This part carries a hollow wrist and its two motors at the end of a welding robot's arm. x runs forward from the end face of the roll spool, y to the left, z up from the roll axis.

- Spool: 80 mm spigot, 50 bore; six M5 screws on a 68 circle, at the sides and 30° above and below; a 5 mm pin at the bottom; two cable slots 20 × 11 near the top.
- Wrist: 128 wide, bends about x = 394 by 90° up and 135° down.
- Its reducer seats at y = -72: 62 pilot, eight M4 on 71. Its axle seats at y = 72: 44 pilot, six M4 on 55.
- Motors: 40 square, 105 long, lying across at x = 89 and 144, z = 56; flanges at y = ∓74. Each is screwed to a steel plate, 50 × 72 × 3, that seats at the same y on two M4, 28 apart and 43 below the motor's axis. Belts, 9 wide, run at y = ∓88.
- Keep a 50 mm hose way.
- 360 N at x = 494.
- Dust and spatter; 300 a year, no dies.

The wrist wants support on both sides, so I make a fork with a bridge behind it. It is hollow nearly everywhere, and at 300 a year that means a sand casting in A356. It parts on the middle plane. One core forms fork, hose tunnel and bore; a second forms the motor bay.

The fork is 132 mm wide inside, 2 mm clear of the wrist on each side. Its cheeks are 9.5 mm thick under the belts and are machined down to 6 mm at the two seats. Outside, each cheek is a shallow tray for its belt, with a rim and eleven M4 threads for a cover. The motor bay opens into both trays, so each motor slides in from its own side.

At the root, 360 N makes 360 × 0.494 = 178 N m. If only the upper two M5 screws held, 57 mm from the spool's lower edge, each would carry 1.6 kN. A class 12.9 screw clamps with about 10.

The part in CadQuery (millimetres):

```python
"""Forearm. Its origin lies on the roll axis, 246 mm behind the spool's end face."""

import math
import cadquery as cq


def polar(diameter, angles, centre=(0, 0)):
    """Points on a circle: a count of them evenly spaced, or one at each angle."""
    angles = [360 * (k + 0.5) / angles for k in range(angles)] if isinstance(angles, int) else angles
    return [(centre[0] + diameter / 2 * math.cos(math.radians(a)), centre[1] + diameter / 2 * math.sin(math.radians(a))) for a in angles]


def shifted(points, by):
    return [(u + by[0], v + by[1]) for u, v in points]


FOREARM = 640
BEND_AT = (FOREARM, 0)
HOSE_BORE = 50  # clear way through forearm and wrist
STOCK = 2.5  # on cast faces that are machined
DRAFT, TALL_DRAFT = 2, 1  # degrees, on what is drawn from the sand or from a core box
PRINT = 25  # how far a core reaches into the mould
LEAD_IN = 0.5
DOWEL_PLAY = 0.02
GAUGE, GAUGE_DEEP = 4, 5  # a reamed hole on each side of a joint: a two-pin gauge drops into the pair at the axis's zero
PITCH = {3: 0.5, 4: 0.7, 5: 0.8, 6: 1, 8: 1.25, 10: 1.5, 12: 1.75, 16: 2, 20: 2.5}
CLEAR = {3: 3.4, 4: 4.5, 5: 5.5, 6: 6.6, 8: 9, 10: 11, 12: 13.5, 16: 18}
TAP_DRILL = {3: 2.5, 4: 3.3, 5: 4.2, 6: 5, 8: 6.8, 10: 8.5, 12: 10.2, 16: 14, 20: 17.5}
BARREL = 132
ROLL_BOLTS = polar(68, [side + a for side in (0, 180) for a in (-30, 0, 30)])
ROLL_BEARING = (80, 100, 10)
SPOOL_END = 246
LEAD_CIRCLE, LEAD_ANGLES, LEAD_WAY = 64.4, (111, 69), (20, 11)
WRIST_LEADS = polar(LEAD_CIRCLE, LEAD_ANGLES)
ROLL_DOWEL = polar(68, [270])
ROOT_X, ROOT_SEAT = 242, 264
ROOT_BOSS, ROOT_BOSS_Z = (254, 0), -67  # under the root, with an M6 thread for a hose guide
LEAD_ROOM, LEAD_WAY_END = (48, 250, 22), ROOT_SEAT - 3  # cored from the motor bay back over the slots: width, rear end, height
CHEEK_IN = 66
CHEEK_FLOOR = 74
CHEEK_OUT = 90
UNIT_SEAT = 72
TUNNEL, TUNNEL_ROOF, BRIDGE_END, RIM = 100, 26, 448, 7
CHEEK = [(302, 24, 38), (468, -317, -300), (FOREARM - 3, 6, 56), (440, -310, 400), (288, 72, 21)]
COVER_SCREWS = [(277, 79), (340, 85), (440, 83), (515, 75), (600, 61), (678, 31), (670.5, -30.5), (585, -29), (515, -14), (442, -10), (354, -8)]
CHEEK_HOLES, CHEEK_HOLE = [(286, 12), (440, 12), (570, 2)], 6.6  # they hold it on the mill and are then plugged
MOTOR_BAY = (290, 434, 32, 80)
PLATE_SLOTS = [(-14, -43), (14, -43)]
BELT_PITCH = 3
MOTOR_Z = 56
BEND_BELT, TWIST_BELT = (230, 24, 22), (196, 20, 30)  # teeth of the belt and of its pulleys
BEND_FLANGE = 78
BEND_PILOT = 62
BEND_CASE_SCREWS = polar(71, 8)
STUB, STUB_FLANGE, STUB_SCREWS = 44, 66, polar(55, 6)


def wrap(circles, inset=0):
    """The outline drawn anticlockwise round circles (u, v, radius); a negative radius is a hollow curve."""
    circles = [(complex(u, v), r - inset if r <= 0 else max(r - inset, 1.5)) for u, v, r in circles]
    normals = []
    for (a, ra), (b, rb) in zip(circles, circles[1:] + circles[:1]):
        sine = (ra - rb) / abs(b - a)
        normals.append((b - a) / abs(b - a) * complex(sine, -math.sqrt(1 - sine * sine)))
    path = []
    for k, (c, r) in enumerate(circles):
        into, out, (d, rd) = normals[k - 1], normals[k], circles[(k + 1) % len(circles)]
        turn = math.atan2((out / into).imag, (out / into).real)
        turn = turn % math.tau if r > 0 else -(-turn % math.tau)
        if r:
            path.append((c + r * into, c + r * into * complex(math.cos(turn / 2), math.sin(turn / 2)), c + r * out))
        path.append((c + r * out, None, d + rd * out))
    return path


def rounded(corners):
    """The outline through corners (u, v) or (u, v, radius)."""
    points, ends = [complex(*c[:2]) for c in corners], []
    for k, (p, corner) in enumerate(zip(points, corners)):
        a, b = [(q - p) / abs(q - p) for q in (points[k - 1], points[(k + 1) % len(points)])]
        r, half = corner[2] if len(corner) > 2 else 0, math.acos(max(-1, (a / b).real)) / 2
        ends.append((p + a * r / math.tan(half), p + (a + b) / abs(a + b) * r * (1 / math.sin(half) - 1), p + b * r / math.tan(half)) if r else (p, None, p))
    return [piece for e, f in zip(ends, ends[1:] + ends[:1]) for piece in ([e] if e[1] is not None else []) + [(e[2], None, f[0])]]


def oblong(u0, u1, v0, v1, r=0, inset=0):
    u0, u1, v0, v1, r = u0 + inset, u1 - inset, v0 + inset, v1 - inset, r - inset if r else 0
    return rounded([(u0, v0, r), (u1, v0, r), (u1, v1, r), (u0, v1, r)])


def centred(wide, high, r=0):
    return oblong(-wide / 2, wide / 2, -high / 2, high / 2, r)


def slot(a, b, wide):
    return wrap([(*a, wide / 2), (*b, wide / 2)])


def between(rows, count):
    """Evenly spaced rows on smooth curves that pass through the given ones and never overshoot them."""
    rates = [[(v - u) / (b[0] - a[0]) for u, v in zip(a, b)] for a, b in zip(rows, rows[1:])]
    slopes = [rates[0], *([2 * p * q / (p + q) if p * q > 0 else 0 for p, q in zip(a, b)] for a, b in zip(rates, rates[1:])), rates[-1]]

    def row(s):
        k = max([0] + [i for i, r in enumerate(rows[:-1]) if r[0] <= s])
        h = rows[k + 1][0] - rows[k][0]
        t = (s - rows[k][0]) / h
        return [(1 + 2 * t) * (1 - t) ** 2 * a + t * (1 - t) ** 2 * h * p + t * t * (3 - 2 * t) * b + t * t * (t - 1) * h * q
                for a, b, p, q in zip(rows[k], rows[k + 1], slopes[k], slopes[k + 1])]

    return [row(rows[0][0] + (rows[-1][0] - rows[0][0]) * i / (count - 1)) for i in range(count)]


def spot(axis, level, u=0, v=0):
    return {"X": (level, u, v), "Y": (u, level, v), "Z": (u, v, level)}[axis[-1]]


def facing(side, level, u=0, v=0):
    """The place whose z axis looks along a side."""
    return cq.Location(cq.Plane(spot(side, level, u, v), spot(side, 0, 1, 0), spot(side, -1 if side[0] == "-" else 1)))


def sketch(axis, level, outline):
    """An outline drawn on the plane across an axis."""
    start = outline[0][0]
    path = cq.Workplane({"X": "YZ", "Y": "XZ", "Z": "XY"}[axis[-1]], origin=spot(axis, level)).moveTo(start.real, start.imag)
    for _, middle, end in outline:
        if middle is None:
            path = path.lineTo(end.real, end.imag)
        else:
            path = path.threePointArc((middle.real, middle.imag), (end.real, end.imag))
    return path.close()


def prism(axis, outline, a, b):
    """A sketch extruded from a to b."""
    return sketch(axis, a, outline).extrude(a - b if axis[-1] == "Y" else b - a)  # the XZ plane looks along -Y


def lean(depth, draft=DRAFT):
    return abs(depth) * math.tan(math.radians(draft))


def tapered(outline, a, b, edge=0, draft=DRAFT):
    """An outline, given as a function of its inset, that narrows along Y from a to b; edge: the radius on the rim at b."""
    ends = [sketch("Y", a, outline(0)).val(), sketch("Y", b, outline(lean(b - a, draft))).val()]
    body = cq.Workplane(obj=cq.Solid.makeLoft(ends, True))
    return body.faces(">Y" if b > a else "<Y").edges().fillet(edge) if edge else body


def drawn(outline, level, a, b, edge=0, draft=TALL_DRAFT):
    """A sketch that narrows both ways, to a and to b, from the level at which its mould or core box parts."""
    return tapered(outline, level, a, edge, draft).union(tapered(outline, level, b, edge, draft))


def turned(profile, side, level, points=((0, 0),)):
    """A profile of (radius, z) corners revolved about an axis along a side, at each point."""
    body = cq.Workplane("XZ").polyline(profile).close().revolve(360, (0, 0, 0), (0, 1, 0)).val()
    return cq.Workplane().newObject([body.moved(facing(side, level, *p)) for p in points])


FLAT_CLEARS, TAP_RUN_OUT, REAM_RUN_OUT, DRILL_TIP = 8, 2, 1, math.tan(math.radians(20))
OVER = STOCK + 1


def flat(side, level, outline):
    """Faced; all that stands over it within the outline goes."""
    return prism(side, outline, level, level + (-FLAT_CLEARS if side[0] == "-" else FLAT_CLEARS))


def pocket(side, top, floor, outline):
    return prism(side, outline, floor, top + (-OVER if side[0] == "-" else OVER))


def seat(side, top, floor, d, at=(0, 0), fit=False):
    """A bore, with a lead-in if it is a fit."""
    r, deep = d / 2, abs(top - floor)
    mouth = [(r, -LEAD_IN), (r + LEAD_IN, 0), (r + LEAD_IN, OVER)] if fit else [(r, OVER)]
    return turned([(0, -deep), (r, -deep), *mouth, (0, OVER)], side, top, [at])


def drilled(side, top, floor, d, points):
    r, deep = d / 2, abs(top - floor)
    return turned([(0, -deep - r * DRILL_TIP), (r, -deep), (r, OVER), (0, OVER)], side, top, points)


def reamed(side, top, floor, d, points):
    r, end = d / 2, abs(top - floor) + REAM_RUN_OUT
    return turned([(0, -end - r * DRILL_TIP), (r, -end), (r, OVER), (0, OVER)], side, top, points)


def tapped(side, top, floor, d, points):
    r, core, deep = d / 2, TAP_DRILL[d] / 2, abs(top - floor)
    end = deep + TAP_RUN_OUT * PITCH[d]
    return turned([(0, -end - core * DRILL_TIP), (core, -end), (core, -deep), (r, -deep), (r, OVER), (0, OVER)], side, top, points)


def belt_span(belt):
    """Distance between a belt's pulleys."""
    r1, r2 = [n * BELT_PITCH / math.tau for n in belt[1:]]
    free = belt[0] * BELT_PITCH - math.pi * (r1 + r2)
    return (free + math.sqrt(free ** 2 - 8 * (r2 - r1) ** 2)) / 4


MOTOR_5, MOTOR_6 = [(FOREARM - math.sqrt(belt_span(n) ** 2 - MOTOR_Z ** 2), MOTOR_Z) for n in (BEND_BELT, TWIST_BELT)]
ROOT_ROWS = [(ROOT_X - STOCK - 2, 64, -64, 64, 63), (262, 70, -60, 72, 56), (295, 80, -36, 84, 34), (335, 85, -11, 87, 12)]


def root_section(x, half, low, high, r):
    """Crowned at the parting."""
    rise = lean(half, 1.5)
    return x, rounded([(-half, low + rise, r), (0, low), (half, low + rise, r), (half, high - rise, r), (0, high), (-half, high - rise, r)])


def forearm_body():
    """It parts on its middle plane."""
    out, floor = CHEEK_OUT + STOCK, CHEEK_FLOOR + 1.5
    root = cq.Workplane(obj=cq.Solid.makeLoft([sketch("X", *root_section(*row)).val() for row in between(ROOT_ROWS, 6)]))
    root = root.intersect(drawn(lambda inset: oblong(ROOT_X - STOCK - 1, 400, -120, 120, inset=inset), 0, -out, out))
    boss = cq.Workplane("XY", origin=(*ROOT_BOSS, ROOT_BOSS_Z)).circle(9).extrude(14).faces("<Z").edges().fillet(2)
    body = drawn(lambda inset: wrap(CHEEK, inset - lean(CHEEK_OUT, TALL_DRAFT)), 0, -out, out).union(root).union(boss)
    high = out - CHEEK_FLOOR
    post = [(0, 0), (12.5 / 2, 0), (12.5 / 2 - lean(high), high), (0, high)]
    for side, s in (("-Y", -1), ("+Y", 1)):  # belt rooms under the covers
        body = body.cut(tapered(lambda inset: wrap(CHEEK, RIM + inset), s * out, s * floor, 2))
        body = body.union(turned(post, side, s * CHEEK_FLOOR, COVER_SCREWS))
    return body


def forearm_cores():
    """One core makes fork, tunnel and hose bore; the other the motor bay and the room of its leads. Both part on the middle plane."""
    (x0, x1, z0, z1), (wide, rear, high), floor, end = MOTOR_BAY, LEAD_ROOM, CHEEK_FLOOR + 1.5, FOREARM + 55 + PRINT
    gap = prism("Z", slot((BRIDGE_END + CHEEK_IN, 0), (end + CHEEK_IN, 0), 2 * CHEEK_IN), -100, 120).intersect(
        drawn(lambda inset: oblong(400, end, -76, 112, 10, inset), 0, -80, 80))
    tunnel = drawn(lambda inset: oblong(ROOT_SEAT + STOCK, 560, -75, TUNNEL_ROOF, inset=inset), 0, -TUNNEL / 2, TUNNEL / 2, 12)
    bore = turned([(0, ROOT_X - PRINT - 6), (HOSE_BORE / 2 - STOCK, ROOT_X - PRINT - 4), (HOSE_BORE / 2 - STOCK, ROOT_SEAT + 6), (0, ROOT_SEAT + 6)], "+X", 0)
    bay = drawn(lambda inset: oblong(x0 - 1, x1 + 1, z0, z1 - 1, 10, inset), 0, -floor, floor)
    bay = bay.union(drawn(lambda inset: oblong(rear, x0 + 20, z0 - 0.5, z0 + high, 6, inset), 0, -wide / 2, wide / 2, 3))
    for side in (-1, 1):
        bay = bay.union(tapered(lambda inset: oblong(x0 + 12, x1 - 8, z0 + 6, z1 - 12, 8, inset), side * floor, side * (CHEEK_OUT + PRINT)))
    return gap.union(tunnel).union(bore), bay


fork_core, bay_core = forearm_cores()
arm = forearm_body().cut(fork_core).cut(bay_core)

# cheeks: clamping holes, cover face and threads, motor plate face and threads
for side, s, motor in (("-Y", -1, MOTOR_5), ("+Y", 1, MOTOR_6)):
    arm = (
        arm.cut(drilled(side, s * (CHEEK_FLOOR + 2), s * (TUNNEL / 2 - 6), CHEEK_HOLE, CHEEK_HOLES))
        .cut(flat(side, s * CHEEK_OUT, oblong(180, 780, -130, 180)))
        .cut(tapped(side, s * CHEEK_OUT, s * (CHEEK_OUT - 9), 4, COVER_SCREWS))
        .cut(pocket(side, s * (CHEEK_FLOOR + 2), s * CHEEK_FLOOR, oblong(motor[0] - 29, motor[0] + 29, 1, 78, 5)))
        .cut(tapped(side, s * CHEEK_FLOOR, s * (CHEEK_FLOOR - 10), 4, shifted(PLATE_SLOTS, motor)))
    )

# reducer face, pilot and threads
arm = (
    arm.cut(seat("-Y", -CHEEK_OUT, -UNIT_SEAT, BEND_FLANGE + 1, BEND_AT))
    .cut(seat("-Y", -UNIT_SEAT, -CHEEK_IN + 1, BEND_PILOT, BEND_AT, fit=True))
    .cut(tapped("-Y", -UNIT_SEAT, -CHEEK_IN + 1.5, 4, shifted(BEND_CASE_SCREWS, BEND_AT)))
)

# stub axle face, pilot and threads
arm = (
    arm.cut(seat("+Y", CHEEK_FLOOR + 2, UNIT_SEAT, STUB_FLANGE + 2, BEND_AT))
    .cut(seat("+Y", UNIT_SEAT, CHEEK_IN - 1, STUB, BEND_AT, fit=True))
    .cut(tapped("+Y", UNIT_SEAT, CHEEK_IN - 1.5, 4, shifted(STUB_SCREWS, BEND_AT)))
)

# root face, hose bore, spool pilot and bolt holes
arm = (
    arm.cut(flat("-X", ROOT_X, centred(290, 290)))
    .cut(seat("-X", ROOT_X, ROOT_SEAT + 4, HOSE_BORE))
    .cut(seat("-X", ROOT_X, SPOOL_END, ROLL_BEARING[0], fit=True))
    .cut(drilled("-X", SPOOL_END, ROOT_SEAT + 4, CLEAR[5], ROLL_BOLTS))
)

# the slots of the wrist motors' leads, which lie along their circle
long, wide = LEAD_WAY
for angle, at in zip(LEAD_ANGLES, WRIST_LEADS):
    arm = arm.cut(pocket("-X", SPOOL_END, LEAD_WAY_END, slot(*polar(long - wide, (angle - 90, angle + 90), at), wide)))

# dowel hole and bolt face
arm = (
    arm.cut(reamed("-X", SPOOL_END, SPOOL_END + 8.5, 5 + DOWEL_PLAY, ROLL_DOWEL))
    .cut(prism("-X", centred(85, HOSE_BORE - 1, 23), ROOT_SEAT, ROOT_SEAT + 6))  # it stays under the tunnel's roof
)

# boss thread, roll gauge hole and bend gauge hole
arm = (
    arm.cut(tapped("-Z", ROOT_BOSS_Z, ROOT_BOSS_Z + 10, 6, [ROOT_BOSS]))
    .cut(reamed("+Y", BARREL / 2 + 1, BARREL / 2 + 1 - GAUGE_DEEP, GAUGE, [(ROOT_X + 8, 0)]))
    .cut(reamed("+Z", CHEEK[2][1] + CHEEK[2][2] + 2, CHEEK[2][1] + CHEEK[2][2] - GAUGE_DEEP, GAUGE, [(CHEEK[2][0], -CHEEK_IN - 4.5)]))
)

result = arm
```
